- Connects the loose steel floor of a balance's weighing chamber to an earthed post, so that static drains off. The floor is lifted out often, and contact must return by itself.
- Datum: the post's axis and the deck's surface.
- The steel post is 9 mm across and is drawn down onto the deck by an M4 screw from below. Its foot must stay at deck level, because three more posts carry the same frame.
- The floor lies flat on the deck. It starts 5 mm behind the post's axis and reaches 4.5 mm to its outer side. It weighs 0.1 kg and must not be lifted.
- The plastic deck may be recessed by up to 0.8 mm under the contact.
- Spilt water and 70% ethanol can reach it.
- Yearly need: 20,000.

A loose floor needs a contact that gives way under its weight and comes back each time, so this is a small leaf spring. It is stamped from 301 spring steel, which does not rust under spills.

One end is a disc 8 mm across with a 4.3 mm hole for the M4 screw. The post clamps it, metal on metal. The disc is smaller than the post, so its recess is hidden, and sunk by its own 0.2 mm it leaves the post's foot at deck level.

The leaf is 5 mm wide and reaches 20 mm from the axis. A pip 17 mm out stands 0.2 mm proud, and the floor presses it flush. The free length from the post's edge is 12.5 mm, which gives about 1 N/mm and so 0.2 N of contact force. A 0.5 mm leaf would push with 3 N and lift the 1 N floor. The stress at the root is about 3 x 190,000 x 0.2 x 0.2 / (2 x 12.5²) = 73 MPa, so it does not tire.

CAD program (CadQuery, mm):

```python
"""Floor contact. A leaf under the earthed post; the floor presses its pip down.

The origin is on the post's axis at the leaf's underside, 0.2 mm below the deck's surface.
"""

import cadquery as cq

POST_HOLE = 4.3
CONTACT_D, CONTACT_W, CONTACT_L, CONTACT_T, CONTACT_PIP = 8, 5, 20, 0.2, (17, 2)  # earths the loose floor

y, d = CONTACT_PIP
leaf = (
    cq.Workplane("XY")
    .box(CONTACT_W, CONTACT_L, CONTACT_T, centered=(True, False, False))
    .edges("|Z and >Y")
    .fillet(1)
)
post_hole = cq.Workplane("XY").circle(POST_HOLE / 2).extrude(CONTACT_T)
pip = cq.Workplane(obj=cq.Solid.makeCone(d / 2 + CONTACT_T, d / 2, CONTACT_T, cq.Vector(0, y, 0)))

contact = (
    cq.Workplane("XY")
    .circle(CONTACT_D / 2)
    .extrude(CONTACT_T)
    .union(leaf)
    .cut(post_hole)
    .union(pip.translate((0, 0, CONTACT_T)))
    .cut(pip)
)

result = contact
```
